A wafer-cleaning bench needs a wall on the tank side of its alkaline exhaust plenum, 12 a year, spanning x 80–1200 and z 161–860 mm (x from the loading end, z above the floor). It joins the plenum's PP floor and end baffles behind and its roof on top, and in front bulkheads at x 400 and 1200, a leak tray at z 161–171, a shelf at x 405–685, z 215–230 and decks at z 573–588 and 735–750. At −200 Pa it must draw ammonia and peroxide fumes from 280 mm wide tanks at x 600 and 1000, above and below the upper deck, while pipes cross at (x, z): 90 mm at (757, 330); 63 at (1000, 480); 50 at (660, 500), (880, 500); 32 at (718, 215); 20 at (757, 420), (825, 420), (890, 420), (800, 182). The 63 mm pipe and the three 20 mm pipes at z 420 are PVDF, the others PP.

The wall meets fumes and splashes but holds chemicals only after a leak, so PP is enough, and it welds to the PP plates around it. A 10 mm plate is routed, which cuts the outline, nine pipe holes and eight slots in one set-up. The suction load is small: 200 Pa × 1.12 × 0.70 m = 157 N over the whole plate.

Each tank gets four slots of 300 × 16 mm, a little wider than the tank itself. Three lie at z 778, 806 and 834, between the deck's top at 750 and the roof at 860, and catch what rises behind the tank. The fourth, at z 620, draws from under the deck. Bars 12 mm high stay between the upper three.

Pipe holes are 0.4 mm larger than the pipes. That lets long pipes be pushed through, yet leaves a gap small enough to close with a weld round the five PP pipes. The four PVDF pipes do not weld to PP, and keep an open gap of 0.2 mm all round. They cross at z 420 and 480, above the leak tray's kerb at z 230, so no leak stands against them, and the suction only draws a little air in there: the gaps add up to 78 mm², against 38,000 mm² of slots.

The model, in FreeCAD:

```python
"""Alkali plenum front."""

import FreeCAD as App
import Part
from FreeCAD import Vector

BACK = Vector(0, 1, 0)


def about(middle, size):
    return middle - size / 2, middle + size / 2


def onward(start, size):
    return start, start + size


def mid(span):
    return (span[0] + span[1]) / 2


def extent(span):
    return span[1] - span[0]


def row(count, pitch, middle=0):
    return [middle + pitch * (k - (count - 1) / 2) for k in range(count)]


LENGTH = 4000
SKIRT_Z = 100
MIDDLE = LENGTH / 2
WALL_T = 1
TUBE = 50
PAD_T = 10
BASE_Z = onward(SKIRT_Z + PAD_T, TUBE)
FLOOR_Z = BASE_Z[1] + WALL_T
STATION = 400
MODULES = row(4, 2 * STATION, MIDDLE)
*BATHS, WASH_X = [x - STATION / 2 for x in MODULES]
*RINSES, DRYER_X = [x + STATION / 2 for x in MODULES]
PLATE = 10
CORNER_R = 6
PLENUM_Y = (680, 820)
PLENUM_Z = 860
PLENUMS = {"Alkali": (80, 1200)}
WET_STATIONS, EXHAUST_SLOT, LOW_SLOT_Z = (*BATHS, *RINSES, WASH_X, DRYER_X), (300, 16), 620
GUTTER_Y = 167
PIPE_D = 20
DRAIN_D = 32
WASTE_D = 63
SLEEVE_D = 50
WATER_Z = 420
VALVE_Y = 100
SPRAY_Y = 230
DRAIN_AT, DOSING_AT, CHEMICAL_Z = (118, VALVE_Y, 215), (157, GUTTER_Y, WATER_Z), [360, 300]
FILL_AT, SPRAY_AT, WASTE_Z = (-110, VALVE_Y, WATER_Z), (-175, SPRAY_Y, WATER_Z), 480
CABLE_SLEEVE_X = -140
HOSE_SLEEVE_X = 80
SLEEVE_Z = 500
# Diameter and (x, z) places of the pipes through the front
LINES = {
    "Water pipe": (PIPE_D, [(x + FILL_AT[0], WATER_Z) for x in RINSES]),
    "Water branch": (PIPE_D, [*((x + SPRAY_AT[0], WATER_Z) for x in RINSES), *((x + DOSING_AT[0], WATER_Z) for x in BATHS)]),
    "Drain casing": (DRAIN_D, [(x + DRAIN_AT[0], DRAIN_AT[2]) for x in BATHS]),
    "Feed casing": (90, [(x + DOSING_AT[0], mid(CHEMICAL_Z)) for x in BATHS]),
    "Waste pipe": (WASTE_D, [(x, WASTE_Z) for x in RINSES]),
    "Tray drain pipe": (PIPE_D, [(x, 182) for x in MODULES]),
    "Cable sleeve": (SLEEVE_D, [(x + u, SLEEVE_Z) for x in MODULES for u in (CABLE_SLEEVE_X, HOSE_SLEEVE_X)]),
}


def block(x, y, z, r=0):
    """A block over three spans; r rounds the edges along y."""
    box = Part.makeBox(extent(x), extent(y), extent(z), Vector(x[0], y[0], z[0]))
    if r:
        box = box.makeFillet(r, [e for e in box.Edges if e.BoundBox.YLength > extent(y) / 2])
    return box


def line_holes(x, y, play):
    """Holes for the straight pipes that cross a wall with these spans."""
    return [
        Part.makeCylinder((d + play) / 2, extent(y), Vector(u, y[0], z), BACK)
        for d, places in LINES.values()
        for u, z in places
        if x[0] < u < x[1]
    ]


def exhaust_slots(x, y, width, heights):
    return [
        block(about(station, width), y, about(z, EXHAUST_SLOT[1]), CORNER_R)
        for station in WET_STATIONS
        if x[0] < station < x[1]
        for z in heights
    ]


def plenum_front(name):
    """At each station one slot draws from under the deck, and three from behind the tank."""
    x, y = PLENUMS[name], onward(PLENUM_Y[0], PLATE)
    front = block(x, y, (FLOOR_Z, PLENUM_Z))
    holes = line_holes(x, y, 0.4)
    slots = exhaust_slots(x, y, EXHAUST_SLOT[0], [LOW_SLOT_Z, *row(3, 28, 806)])
    return front.cut(holes + slots)


result = plenum_front("Alkali")
Part.show(result)
```
